Piston rod for a 16 mm air cylinder with 10.5 mm of travel. All positions are from its front end.

- Front: a bushing with a pilot bore 7.5 mm wide and 1 mm deep, held by an M4 screw that reaches 9.4 mm into the rod.
- The rod runs in a plain bearing, 8 mm bore and 16 mm long, and through a lip seal for 8 mm rods. Bearing and seal are slipped on over the front end; the seal's free lip is 7.6 mm.
- At 38.3 mm a ring seats against the rod: 6.2 mm long, with a 6.2 mm bore. The piston behind it has a 6.2 mm pilot, 4 mm deep, then an M6 thread to 14.5 mm.
- It must be possible to hold the rod while the piston is tightened.
- Loads: 141 N push, 550 N pull.
- Filtered air, possibly damp; 6,000 a year.

Damp air and a running seal ask for stainless with a ground surface. I turn 303 bar at both ends, mill the flats, and grind the shank to 7.95 mm, which leaves 0.05 mm of play in the bearing.

The lip seal has to come over the front end, so nothing sharp may be as wide as its lip. The spanner flats, 6 mm across, lie on a nose of 7.45 mm that passes inside the 7.6 mm lip. A 15 degree cone then opens the lip onto the shank.

At the rear, a 6.15 mm spigot 8.5 mm long centres both the ring and the piston, since a thread alone centres poorly. It reaches 2.3 mm into the piston's pilot. The M6 stud beyond it holds by about 8 mm. Its thread is the weakest section: 550 N / 20 mm² of stress area = 27 MPa.

The part in CadQuery (millimetres):

```python
"""Rod. Origin: the front end. The M6 stud points to +z."""

from math import radians, tan
import cadquery as cq

ROD_D = 8
STROKE = 10
OVERTRAVEL = 0.5  # beyond the nominal stroke, at the extended end
TRAVEL = STROKE + OVERTRAVEL
SET_IN = 2  # how far from fully retracted the rod is placed; it cancels out of the rod's length
FIT = 0.05  # play of running and locating fits, taken off the shaft
EDGE = 0.3  # broken edges
MOUTH = 0.2  # length of the bevels at the shank's shoulder and the spigot's end
LEAD_ANGLE = 30  # included angle of the cone that opens the seal's lip
LIP_LEAD = tan(radians(LEAD_ANGLE / 2))
PITCH = {3: 0.5, 4: 0.7, 5: 0.8, 6: 1, 10: 1}
THREAD_MOUTH = 0.4
PLATE_T = 10
RECESS_DEPTH = 4.5
BUMPER_HEAD_T = 2
BODY_Y = PLATE_T + BUMPER_HEAD_T + SET_IN
RING_GROOVE_W = 1.1
RING_LAND = 1.5
RING_IN = EDGE + RING_LAND + RING_GROOVE_W
FRONT_FLANGE = 3.5
REAR_FLANGE = 2.5
NECK_PLAY = 0.06
NECK_L = PLATE_T - RECESS_DEPTH + NECK_PLAY
BUSHING_L = FRONT_FLANGE + NECK_L + REAR_FLANGE
BUSHING_Y = RECESS_DEPTH - FRONT_FLANGE
PILOT = 1  # how deep the nose sits in the bushing
SUPPORT_T = 2
COVER_L = 20.5
COVER_IN = RING_IN + SUPPORT_T
ROD_BUMPER_T = 2
ROD_Y = BUSHING_Y + BUSHING_L - PILOT
SHOULDER_Y = BODY_Y + COVER_IN + COVER_L + TRAVEL - SET_IN + ROD_BUMPER_T
ROD_L = SHOULDER_Y - ROD_Y
STUD_D = 6
STUD_L = 19
ROD_THREAD = 11
SPIGOT_D, SPIGOT_L = 6.2, 8.5  # centres ring and piston on the rod
ROD_NOSE_D, ROD_NOSE_L, ROD_FLATS, ROD_FLATS_L = 7.5, 5.5, 6, 5  # the flats lie on a nose that passes inside the seal's lip
BOLT_CHAMFER = 0.7


def drill_depth(d, thread):
    """How deep the tap drill goes for a blind thread."""
    return thread + 1.5 * PITCH[d]


def tapped_hole(body, d, depth):
    body = body.faces("<Z").workplane(origin=(0, 0, 0)).cskHole(d, d + 2 * THREAD_MOUTH, 90, depth)
    return body.faces("<Z").workplane(origin=(0, 0, 0)).hole(d - PITCH[d], drill_depth(d, depth))


def turned(steps):
    """The section of a solid round piece, from the (diameter, z) corners of its outside."""
    points = [(0, steps[0][1]), *[(d / 2, z) for d, z in steps], (0, steps[-1][1])]
    return cq.Workplane("XZ").polyline(points).close()


def rod_ends():
    """The outside of the rod: its nose up to the shank, and from the shank to the end of its stud."""
    shank, nose, spigot, end = ROD_D - FIT, ROD_NOSE_D - FIT, SPIGOT_D - FIT, ROD_L + STUD_L
    return ([(nose - 2 * EDGE, 0), (nose, EDGE), (nose, ROD_NOSE_L), (shank, ROD_NOSE_L + (shank - nose) / 2 / LIP_LEAD)],
            [(shank, ROD_L - MOUTH), (shank - 2 * MOUTH, ROD_L), (spigot, ROD_L), (spigot, ROD_L + SPIGOT_L - MOUTH), (STUD_D, ROD_L + SPIGOT_L),
             (STUD_D, end - BOLT_CHAMFER), (STUD_D - 2 * BOLT_CHAMFER, end)])


nose, stud = rod_ends()
rod = turned(nose + stud).revolve(360, (0, 0, 0), (0, 1, 0))

# spanner flats
flats = cq.Workplane("XY").rarray(ROD_D + ROD_FLATS, 1, 2, 1).rect(ROD_D, ROD_D).extrude(ROD_FLATS_L)
rod = rod.cut(flats)

rod = tapped_hole(rod, 4, ROD_THREAD)

result = rod
```
